We need the middle shaft of a two-stage belt drive that lifts a small palletizing arm. Measure from the outboard face of its outer bearing.

Inboard lie a 10 x 22 x 6 bearing (0 to 6 mm), a loose ring (6 to 15), a 10 x 26 x 8 bearing (15 to 23) and a toothed pinion (23 to 50.5). The pinion has a 10 mm bore and a keyway for a 3 x 3 x 20 key. All of them must be clamped as one stack. The outer bearing's inner ring is 13.8 mm across, and its housing ends flush with it.

Outboard, a large wheel has a 3.8 mm web with a 10 mm bore and four 4.5 mm holes on an 18 mm circle. The web's inner face stands at 5.5 mm.

The worst torque is 10 N m, with 700 N of belt pull at 37.5 mm inboard. We build 2,000 a year, for indoor use.

The belt pulls 18.5 mm beyond the middle of the inner bearing, so the 10 mm journal bends under 700 x 18.5 = 13 N m. That is about 130 MPa, with 50 MPa of torsion, which C45 carries without hardening. I turn it from bar and mill the key seat and threads.

A flange of 26 mm, 5 thick, takes the wheel on four M4 threads, and a short pilot centres the web. Behind the flange a shoulder of 13.5 mm, 0.5 high, touches only the bearing's inner ring and keeps the flange off the housing.

The shaft ends at 50.0 mm, 0.5 short of the pinion. A washer under an M4 end screw therefore presses on the pinion and clamps the whole stack against the shoulder. The key seat is 1.8 deep and runs out at that end.

Each bearing may be 0.12 narrow within its standard tolerance; with both so, the stack is 0.24 shorter. With a gap of only 0.2 the washer would then meet the shaft instead of clamping the pinion. The 0.5 still leaves 0.26, which covers the small errors in the length of the ring, the pinion and the shaft.

CAD program (build123d, mm):

```python
"""Arm countershaft. z points outboard, and the outer bearing's outboard face lies at z = 12.5."""

import math
from build123d import *

PLAY = 0.02
LEAD_IN = 0.5
PITCH = {3: 0.5, 4: 0.7, 5: 0.8, 6: 1, 8: 1.25}
END_THREAD = 11
SECOND_BAND = (-38, -17)
OUTSET = 4.5
COUNTER_FLANGE = (26, 13.5)
COUNTER_PCD = 18
COUNTER_END = 17.3
PINION_KEYWAY = (3, 3.2, -45, -16)
PLATE = 8


def polar(r, angle, at=(0, 0)):
    return at[0] + r * math.cos(math.radians(angle)), at[1] + r * math.sin(math.radians(angle))


def ring_of(d, count, start=0):
    return [polar(d / 2, start + 360 * k / count) for k in range(count)]


def runs(circles, closed=True, grow=0):
    """The straight runs (start, end, heading) of a cord laid round the circles, moved to its right by grow."""
    out = []
    for a, b in zip(circles, circles[1:] + circles[:1] * closed):
        heading = math.degrees(math.atan2(b[1] - a[1], b[0] - a[0]) - math.asin((b[2] - a[2]) / math.dist(a[:2], b[:2])))
        out.append((polar(a[2] + grow, heading - 90, a), polar(b[2] + grow, heading - 90, b), heading))
    return out


def cord(circles, closed=True, grow=0):
    straight, edges = runs(circles, closed, grow), []
    for k, (start, end, heading) in enumerate(straight):
        edges.append(Edge.make_line(start, end))
        following = straight[(k + 1) % len(straight)][0]
        if (closed or k < len(straight) - 1) and math.dist(end, following) > 1e-6:
            edges.append(Edge.make_tangent_arc(end, polar(1, heading), following))
    return edges


def outline(circles, grow=0):
    """The face inside a cord laid anticlockwise round the circles."""
    return Face(Wire(cord(circles, grow=grow)))


def half_section(*points):
    """A turned piece's section from corners (r, z) or (r, z, chamfer)."""
    out = []
    for k, p in enumerate(points):
        here = Vector(p[0], 0, p[1])
        beside = [Vector(q[0], 0, q[1]) for q in (points[k - 1], points[(k + 1) % len(points)])]
        out += [here + (q - here).normalized() * p[2] for q in beside] if len(p) > 2 else [here]
    return Face(Wire.make_polygon(out))


def hole(*steps, mouth=0):
    """A stepped hole down from z = 0; each step is (diameter, depth), and mouth its lead-in."""
    points, top = [(0, 0), (steps[0][0] / 2 + mouth, 0)], mouth
    for d, depth in steps:
        points += [(d / 2, -top), (d / 2, -depth)]
        top = depth
    points = [p for k, p in enumerate(points) if k == 0 or p != points[k - 1]]
    return Solid.revolve(half_section(*points, (0, -top)), 360, Axis.Z)


def tapped(d, depth):
    """A blind thread; the tap drill goes three pitches further."""
    return hole((d, depth), (round(d - PITCH[d], 1), depth + 3 * PITCH[d]))


def sink(tool, points, z=0, up=1):
    """Cuts the tool at each point of the face at z, which looks up or down."""
    with Locations(*[Pos(x, y, z) * Rot(0 if up > 0 else 180, 0, 0) for x, y in points]):
        add(tool, mode=Mode.SUBTRACT)


def slot(at, length, width, angle=0):
    """A slot whose ends' centres lie length apart."""
    return outline([(*polar(way * length / 2, angle, at), width / 2) for way in (-1, 1)])


def cut_key_seat(width, floor, start, end):
    """For a parallel key to DIN 6885."""
    extrude(Plane.YZ.offset(floor) * slot((0, (start + end) / 2), end - start - width, width, 90), width, mode=Mode.SUBTRACT)


outset = OUTSET

with BuildPart() as shaft:
    journal, pilot, start, rim = (10 - PLAY / 2) / 2, (10 - PLAY) / 2, SECOND_BAND[0] + 0.5, COUNTER_FLANGE[0] / 2  # 0.5 short of the pinion, so that narrow bearings are clamped too
    step, face, end = PLATE + outset, COUNTER_FLANGE[1] + outset, COUNTER_END + outset - 0.3
    revolve(half_section((0, start), (journal, start, LEAD_IN), (journal, step), (6.75, step), (6.75, step + 0.5), (rim, step + 0.5), (rim, face, LEAD_IN), (pilot, face), (pilot, end, LEAD_IN), (0, end)), Axis.Z)
    sink(tapped(4, END_THREAD), [(0, 0)], start, -1)
    sink(hole((4, face - step)), ring_of(COUNTER_PCD, 4, 45), face)
    cut_key_seat(*PINION_KEYWAY)

result = shaft.part
```
